This is the rainproof upper half of a camera drone's body, 120 a year. From the crossing of the arms (nose toward -y, z up), it covers a deck plate 88.4 mm wide, from y = -94.7 to 99.7 with its top at z = 9.5, and on it electronics 64 mm wide and up to z = 43 (53 in the middle), and meets the lower half at z = 0, where four 15 mm square arm roots leave on the 45 degree lines. M3 screws reach it from below at z = 9.5, x = ±38, y = -84 and 78. A removable roof plate, 90 x 116 x 2 mm, centred at y = 10.5, top at z = 62, has M3 screws at x = ±41.5, y = -43 and 64. A camera bracket pulls with 60 N on each M3 screw at x = ±40, y = -106, z = 49.5. Each flank has a 12 mm lens pair, 10.5 mm apart, at y = 2, z = 39.5, and an SMA socket at y = 70, z = 40.5. A grommet (10 mm hole, 1.5 mm panel) sits in the nose at x = -10, z = 29. The electronics need air.

The shell needs screw bosses, lens seats, a gasket seat and air ways in one piece. At 120 a year no mould pays, so it is printed in PA12 powder and painted.

The wall is 2 mm, thinned to 1.5 mm round the grommet and to 1.2 mm beside the roof plate. There the outer edge's 1.2 mm rounding takes the whole thickness, so the wall ends in a sharp lip at z = 62, which must be sanded blunt before painting. The roof plate lies flush in a recess, on a rim round a 66 x 92 mm hatch, with a groove for a foam seal. All ten screws go into M3 inserts, whose bosses join the side walls, so a screw's pull goes straight into the wall. The lens barrels sit in thickened pads.

Air enters through twelve slots of 1.6 x 8 mm under the nose's overhang, where rain doesn't fall in. It leaves by six small vents in the sloping tail. Rain can enter those, so a gutter under them drains it out through the tail wall. Notches 15.6 mm wide at the lower edge pass the arm roots with 0.3 mm a side.

The model, in CadQuery:

```python
"""Upper shell."""

import math
import cadquery as cq

ROOT_RADIUS = 95  # outer face of a root block
AZIMUTHS = (-135, -45, 45, 135)
LEAD = 0.3  # lead-in of bores and pins
PLAY = 0.3  # round printed pieces
INSERT_D = 4
INSERT_HOLE = 7
PLATE_T = 2
BODY_W, WALL, EDGE_R, NOSE_BEVEL = 93, 2, 1.2, 3.5
ROOF_Z, NOSE_Z = 62, 49.5
NOSE_Y, CHIN_Y, TAIL_Y = -114, -97, 102
BROW_Z, CHIN_Z = 19, 10  # the nose's overhang slopes back between these
UPPER_PROFILE = ((CHIN_Y, 0), (TAIL_Y, 0), (TAIL_Y, 48), (75, ROOF_Z), (-50, ROOF_Z), (-64, NOSE_Z), (NOSE_Y, NOSE_Z), (NOSE_Y, BROW_Z), (CHIN_Y, CHIN_Z))
INNER_W = BODY_W - 2 * WALL
STACK_SCREWS = [(x, y) for y in (-84, 78) for x in (-38, 38)]  # come up from below, through the deck plate
ROOF_SCREWS = [(x, y) for y in (-43, 64) for x in (-41.5, 41.5)]
NOSE_SCREWS = [(-40, -106), (40, -106)]
ROOF_Y, ROOF_W, ROOF_L, ROOF_R = 10.5, 90, 116, 3
ROOF_SEAT = ROOF_Z - PLATE_T  # the top plate lies flush
HATCH_W, HATCH_L, RIM_T = 66, 92, 4  # opening under the top plate
GASKET_LAND = 1.5
GASKET_W = 3
GASKET_SEAT = 2
ANTENNA_Y = 70
ANTENNA_Z = 40.5
SMA_HOLE = 6.5
SIDE_EYE_Y, SIDE_EYE_Z = 2, 39.5
GROMMET_X, GROMMET_Z, GROMMET_HOLE, GROMMET_PANEL = -10, 29, 10, 1.5  # the hole passes the gimbal's plug
GROMMET_D = 14
INLET_PITCH, INLET_COUNT, INLET_SIZE = 4, 12, (1.6, 8)  # slots under the nose
VENT_Y, VENT_Z, VENT_PITCH, VENT_COUNT, VENT_SIZE = 88, 55, 5, 6, (3, 2, 10)
GUTTER_W, GUTTER_FRONT, GUTTER_LIP, GUTTER_DRAIN, GUTTER_WALL = 32, (85, 49.5), 52.5, 45, 1  # under the vents
BOSS = 4.5
EYE_D, EYE_PITCH, EYE_PROUD, EYE_SCREWS = 12, 10.5, 3, 30  # range finder: lens barrels and screw spacing
EYE_H = 18
DECK_T = PLATE_T
STACK_SINK = 1.3  # extra depth of the stack screws' holes, as these screws reach 7.3 mm in
ARM = 15
BLOCK_T = 16


def prism(corners, width):
    """Extrudes a side profile to a width centred on the YZ plane."""
    return cq.Workplane("YZ", origin=(-width / 2, 0, 0)).polyline(corners).close().extrude(width)


def block(x, y, z):
    """A box between three pairs of limits."""
    return cq.Workplane("XY", origin=(min(x), min(y), min(z))).box(
        abs(x[1] - x[0]), abs(y[1] - y[0]), abs(z[1] - z[0]), centered=False
    )


def bore(body, plane, places, depth):
    """Insert holes with a lead-in, down the -z of a plane."""
    return (
        body.copyWorkplane(cq.Workplane(plane))
        .pushPoints(places)
        .cskHole(INSERT_D, INSERT_D + 2 * LEAD, 90, depth)
    )


def shank_ways():
    """Notches where the four root blocks pass the shells' seam."""
    return (
        cq.Workplane("XY")
        .polarArray(ROOT_RADIUS - 2 * BLOCK_T, AZIMUTHS[0], 360, len(AZIMUTHS))
        .box(2 * BLOCK_T, ARM + 2 * PLAY, ARM + 2 * PLAY)
    )


DECK_TOP = ARM / 2 + DECK_T


def nose_plan(inset):
    """The upper shell from above, with the nose's bevelled corners."""
    half, front, bevel = BODY_W / 2 - inset, NOSE_Y + inset, NOSE_BEVEL - 0.6 * inset
    right = [(half - bevel, front), (half, front + bevel), (half, TAIL_Y)]
    left = [(-x, y) for x, y in reversed(right)]
    return cq.Workplane("XY").polyline(right + left).close().extrude(ROOF_Z)


def roof_plate(w, l, r, top, depth):
    """A rounded plate in the middle of the roof, down from its top."""
    return (
        cq.Workplane("XY", origin=(0, ROOF_Y, top - depth))
        .rect(w, l)
        .extrude(depth)
        .edges("|Z")
        .fillet(r)
    )


def roof_band(play=0):
    """The gasket's strip between two offsets of the hatch."""
    outer, inner = [
        roof_plate(HATCH_W + 2 * grow, HATCH_L + 2 * grow, 5 + grow, ROOF_SEAT, GASKET_SEAT)
        for grow in (GASKET_LAND + GASKET_W + play, GASKET_LAND - play)
    ]
    return outer.cut(inner)


half, inner = BODY_W / 2, INNER_W / 2
room = (
    cq.Workplane("YZ", origin=(-inner, 0, 0))
    .polyline([(CHIN_Y, -2 * WALL), (TAIL_Y, -2 * WALL), *UPPER_PROFILE[2:]])
    .close()
    .offset2D(-WALL, "intersection")
    .extrude(INNER_W)
    .intersect(nose_plan(WALL))
)
shell = (
    prism(UPPER_PROFILE, BODY_W)
    .edges()
    .filter(lambda e: e.Center().z > 1)
    .fillet(EDGE_R)
    .intersect(nose_plan(0))
    .cut(room)
)

# roof: rim, the top plate's recess, hatch and gasket seat
shell = (
    shell.union(block((-inner, inner), (ROOF_Y - ROOF_L / 2 - WALL, ROOF_Y + ROOF_L / 2 + WALL), (ROOF_SEAT - RIM_T, ROOF_Z - WALL)))
    .cut(roof_plate(ROOF_W + 2 * PLAY, ROOF_L + 2 * PLAY, ROOF_R + PLAY, ROOF_Z, PLATE_T))
    .cut(roof_plate(HATCH_W, HATCH_L, 5, ROOF_SEAT, RIM_T))
    .cut(roof_band(PLAY))
)

# insert bosses
for screws, z in ((ROOF_SCREWS, ROOF_SEAT), (NOSE_SCREWS, NOSE_Z)):
    for x, y in screws:
        shell = shell.union(block((x - math.copysign(BOSS, x), math.copysign(inner, x)), (y - BOSS, y + BOSS + 1.5), (z - INSERT_HOLE - WALL, z - WALL)))
    shell = bore(shell, cq.Plane(origin=(0, 0, z)), screws, INSERT_HOLE)
for x, y in STACK_SCREWS:
    shell = shell.union(block((x - math.copysign(BOSS, x), math.copysign(inner, x)), (y - BOSS, y + BOSS), (DECK_TOP, DECK_TOP + INSERT_HOLE + STACK_SINK + WALL)))
below = cq.Plane(origin=(0, 0, DECK_TOP), xDir=(1, 0, 0), normal=(0, 0, -1))  # its y runs towards the nose
shell = bore(shell, below, [(x, -y) for x, y in STACK_SCREWS], INSERT_HOLE + STACK_SINK)

# flanks: range finder seats and SMA bulkhead holes
for s in (-1, 1):
    flank = cq.Workplane(cq.Plane(origin=(s * half, SIDE_EYE_Y, SIDE_EYE_Z), xDir=(0, s, 0), normal=(s, 0, 0)))
    eye_seat = (
        flank.workplane(offset=-EYE_PROUD)
        .rect(EYE_SCREWS + 5, EYE_H + 2)
        .extrude(EYE_PROUD - WALL)
        .edges("|X")
        .fillet(2)
    )
    shell = (
        shell.union(eye_seat)
        .copyWorkplane(flank)
        .pushPoints([(-EYE_PITCH / 2, 0), (EYE_PITCH / 2, 0)])
        .hole(EYE_D + PLAY, EYE_PROUD)
        .copyWorkplane(flank)
        .pushPoints([(s * (ANTENNA_Y - SIDE_EYE_Y), ANTENNA_Z - SIDE_EYE_Z)])
        .hole(SMA_HOLE, WALL)
    )

# nose: grommet seat, and air inlets under the overhang
shell = (
    shell.copyWorkplane(cq.Workplane("XZ", origin=(GROMMET_X, NOSE_Y, GROMMET_Z)))
    .hole(GROMMET_HOLE, WALL)
    .copyWorkplane(cq.Workplane("ZX", origin=(GROMMET_X, NOSE_Y + WALL, GROMMET_Z)))
    .hole(GROMMET_D + 2, WALL - GROMMET_PANEL)
)
inlets = (
    cq.Workplane("XY", origin=(0, (NOSE_Y + CHIN_Y) / 2, CHIN_Z))
    .rarray(INLET_PITCH, 1, INLET_COUNT, 1)
    .slot2D(INLET_SIZE[1], INLET_SIZE[0], 90)
    .extrude(BROW_Z - CHIN_Z + WALL)
)
shell = shell.cut(inlets)

# tail: vents in the slope
vents = (
    cq.Workplane("XY", origin=(0, VENT_Y, VENT_Z))
    .rarray(VENT_PITCH, 1, VENT_COUNT, 1)
    .box(*VENT_SIZE)
)
shell = shell.cut(vents)

# a gutter under them leads rain out at the tail, past the power board
(front, floor), back = GUTTER_FRONT, TAIL_Y - WALL
gutter = prism(
    [(front - GUTTER_WALL, floor - GUTTER_WALL), (back, GUTTER_DRAIN - GUTTER_WALL), (back, ROOF_Z), (front, ROOF_Z), (front, GUTTER_LIP), (front - GUTTER_WALL, GUTTER_LIP)],
    GUTTER_W + 2 * GUTTER_WALL,
).intersect(room)
channel = prism([(front, floor), (back, GUTTER_DRAIN), (back, ROOF_Z), (front, ROOF_Z)], GUTTER_W).intersect(room)
shell = (
    shell.union(gutter)
    .cut(channel)
    .cut(block((-3, 3), (back, TAIL_Y), (GUTTER_DRAIN, GUTTER_DRAIN + 1.2)))
    .cut(shank_ways())
)

result = shell
```
